At the undriven end of a roller brush a bare shaft turns at 300 rpm where a hand could reach it. Cover it, and keep spray off the bearing behind. Datum: the shaft's axis on the end plate's outer face. The shaft is 10 mm thick and stands 25.5 mm out; heat and tolerances shift that by less than 1 mm.

Flush with the plate lies the bearing housing, 44 mm outside, with a 35 mm bearing bore. Three M4 button heads, 7.6 mm across, hold it on a 27 mm radius at 60, 180 and 300 degrees. The plate has two free M4 threads on the same radius, at 120 and 240 degrees. A skid beside it leaves a round opening of 37 mm radius. There is sun and detergent, and only knocks by way of load. One a robot, 60 a year.

Sixty small caps a year don't pay for a mould, so this one is printed in ASA, which bears sun and detergent.

It is a cup, 44 mm outside with a 3 mm wall. Its rim therefore sits on the housing's flush face, outside the 35 mm bore, and passes the housing's screw heads with 1.2 mm to spare. The inside is 27 mm deep, so the shaft's end keeps at least half a millimetre at its furthest.

Two ears, 12 mm wide and 5 mm thick, reach out to the free threads between the screw heads. They end at 33 mm radius, 4 mm inside the skid's opening. The closed end is 3 mm thick with a 3 mm rounded edge, so a knock glances off.

CAD program (CadQuery, mm):

```python
"""Shaft cap."""

import math
import cadquery as cq

CLEAR = {3: 3.4, 4: 4.5, 5: 5.5, 6: 6.6, 8: 9}  # clearance holes
HOUSING_D = 44
HOUSING_BOLT_R = 27
SHAFT_CAP_H, SHAFT_CAP_WALL, SHAFT_CAP_EAR, SHAFT_CAP_ANGLES = 27, 3, 5, (120, 240)


def polar(r, angle):
    return r * math.cos(math.radians(angle)), r * math.sin(math.radians(angle))


def make_shaft_cap():
    r, ears = HOUSING_D / 2, [polar(HOUSING_BOLT_R, a) for a in SHAFT_CAP_ANGLES]
    cap = (
        cq.Workplane("XY")
        .circle(r)
        .extrude(SHAFT_CAP_H + SHAFT_CAP_WALL)
        .faces(">Z")
        .edges()
        .fillet(3)
    )
    for angle in SHAFT_CAP_ANGLES:
        cap = cap.union(
            cq.Workplane("XY")
            .pushPoints([polar(HOUSING_BOLT_R / 2, angle)])
            .slot2D(HOUSING_BOLT_R + 12, 12, angle)
            .extrude(SHAFT_CAP_EAR)
        )
    bore = cq.Workplane("XY").circle(r - SHAFT_CAP_WALL).extrude(SHAFT_CAP_H)
    holes = cq.Workplane("XY").pushPoints(ears).circle(CLEAR[4] / 2).extrude(SHAFT_CAP_EAR)
    return cap.cut(bore).cut(holes)


result = make_shaft_cap()
```
